Where two links of a robot arm join, eight countersunk M5 screws sit round the joint in a seat 147 mm across and 14 mm wide. The links on both sides of that seat are 150 across, but at one of the joints that take this part, one link widens to 152 only 3 mm beyond the seat. Something has to hide the screw heads and keep dust out of them, stay put while the arm moves, and come off by hand, without tools, whenever the joint is opened. It may stand up to 1 mm proud of the links. There is no load on it beyond the odd wipe or brush against a sleeve, indoors. We need 80 a year.

A plain elastic ring does all of this: it holds itself by its own tension and rolls off by hand. So the band is rubber, cut as a 14 mm length from tube, which suits 80 a year because there is no mould to pay for.

The tube is 150 outside with a 2.2 mm wall, so its bore is 145.6. On the 147 seat it stays stretched by 1%, enough to hug the seat. To get there it has to pass over the link, a stretch of 3% at 150 mm and of 4.4% where the link widens to 152, which is easy by hand.

The seat is 1.5 deep and the wall 2.2, so the band stands about 0.7 mm proud. That leaves an edge for a fingertip to lift. Its width fills the seat, so the shoulders on both sides keep it from creeping.

The model, in CadQuery:

```python
"""Large band."""

import cadquery as cq

BAND_WALL = 2.2

# The mouth of a link, which takes a spigot and a ring of countersunk screws under a rubber band.
od = 150
depth = 14


def round_tube(od, wall, length):
    return cq.Workplane("XY").circle(od / 2).circle(od / 2 - wall).extrude(length)


def band(od, depth):
    """Drawn as cut; it is stretched over the collar and hugs the groove behind it."""
    return round_tube(od, BAND_WALL, depth)


result = band(od, depth)
```
